Two of these levers in each gripper, 800 a year, turn a piston's stroke into jaw travel. From the lever's 6 mm pivot pin, a 4 mm drive pin moves straight up and down 22.75 mm to one side, from 10.6 to 0.6 mm below the pivot. It loads the lever with up to 280 N as the jaws close. Under the pivot a slider with a notch 6 mm wide must move 4 mm each way; the notch's floor lies 22 mm below the pivot. The lever works in a greased slot 4.0 mm wide that ends 6 mm behind the pivot and 29.7 mm in front of it.

The drive pin's mid-height is 5.6 mm below the pivot, so the fork's slot is set 5.5 mm down. The lever then swings 12.3 degrees one way and 12.5 the other, and a nose 18.7 mm from the pivot moves the slider 4 mm each way. Measured along the slot, the pin slides between 22.1 and 24.5 mm from the pivot, and the fork is 26 mm long to hold it.

Pin and fork touch along a line no longer than 3.8 mm. At 280 N that is at least 1,160 MPa of contact pressure, so the lever is 16MnCr5, milled from flat bar, case-hardened and ground. The slot ends in a 4.3 mm eye where the grinding wheel runs out.

The nose is round, 5.88 mm across, and rolls and slides in the notch as the lever tilts. Its arm widens toward the pivot. A 5 mm radius between the two arms keeps the stress down.

CAD program (build123d, mm):

```python
"""Bell crank."""

from math import asin, atan2, cos, hypot, pi, sin
from build123d import *

EDGE = 0.3
SLIP = 0.03  # play where a dowel slips or a piece turns on it
PIVOT_D = 6
CRANK_T = 3.8
HUB_R = 5
NOSE_ARM, NOSE_D, NECK_W, ARM_W, CRANK_R, CROOK_R = 18.7, 6, 3.8, 8, 3.3, 5  # CROOK_R: between the two arms
NOSE_PLAY = 0.12
FORK_DROP, FORK_KNEE, FORK_ROOT, FORK_L = 5.5, 16, 21, 26
FORK_ABOVE, FORK_BELOW, FORK_TIP_W = 5.2, 6, 7  # from the slot's middle, at its root; and across the tips
FORK_EYE = 4.3  # the slot ends in a reamed eye, where the wheel runs out
DRIVE_PIN_D = 4


def crank_outline():
    """A bell crank about its pivot, before the slot is cut: the fork along +x, the nose toward -y."""
    with BuildSketch() as outline:
        Circle(HUB_R)
        Polygon((-ARM_W / 2, 0), (-NECK_W / 2, -NOSE_ARM), (NECK_W / 2, -NOSE_ARM), (ARM_W / 2, 0), align=None)
        with Locations((0, -NOSE_ARM)):
            Circle((NOSE_D - NOSE_PLAY) / 2)
        knee = (FORK_KNEE, -FORK_DROP + FORK_ABOVE)
        touch = atan2(knee[1], knee[0]) + pi / 2 - asin(HUB_R / hypot(*knee))
        Polygon((0, -HUB_R), (FORK_ROOT, -FORK_DROP - FORK_BELOW), (FORK_L, -FORK_DROP - FORK_TIP_W / 2), (FORK_L, -FORK_DROP + FORK_TIP_W / 2),
                (FORK_ROOT, knee[1]), knee, (HUB_R * cos(touch), HUB_R * sin(touch)), align=None)
        for corners, radius in (([knee, (HUB_R, -HUB_R)], CROOK_R),
                                ([(-HUB_R, -HUB_R), (-NECK_W / 2, -NOSE_ARM + NOSE_D / 2), (NECK_W / 2, -NOSE_ARM + NOSE_D / 2)], CRANK_R)):
            fillet([outline.vertices().sort_by_distance((*at, 0))[0] for at in corners], radius)
    return outline.sketch


with BuildPart() as crank:
    extrude(crank_outline(), CRANK_T / 2, both=True)
    chamfer(crank.edges().filter_by(Plane.XY), EDGE)
    with BuildSketch(), Locations((FORK_ROOT, -FORK_DROP)):
        Circle(FORK_EYE / 2)
        Rectangle(FORK_L, DRIVE_PIN_D + SLIP, align=(Align.MIN, Align.CENTER))
    extrude(amount=CRANK_T, both=True, mode=Mode.SUBTRACT)
    for face in (Plane.XY.offset(CRANK_T / 2), Plane.YX.offset(CRANK_T / 2)):
        with Locations(face):
            CounterSinkHole((PIVOT_D + SLIP) / 2, (PIVOT_D + SLIP) / 2 + EDGE, CRANK_T, 90)

result = crank.part
```
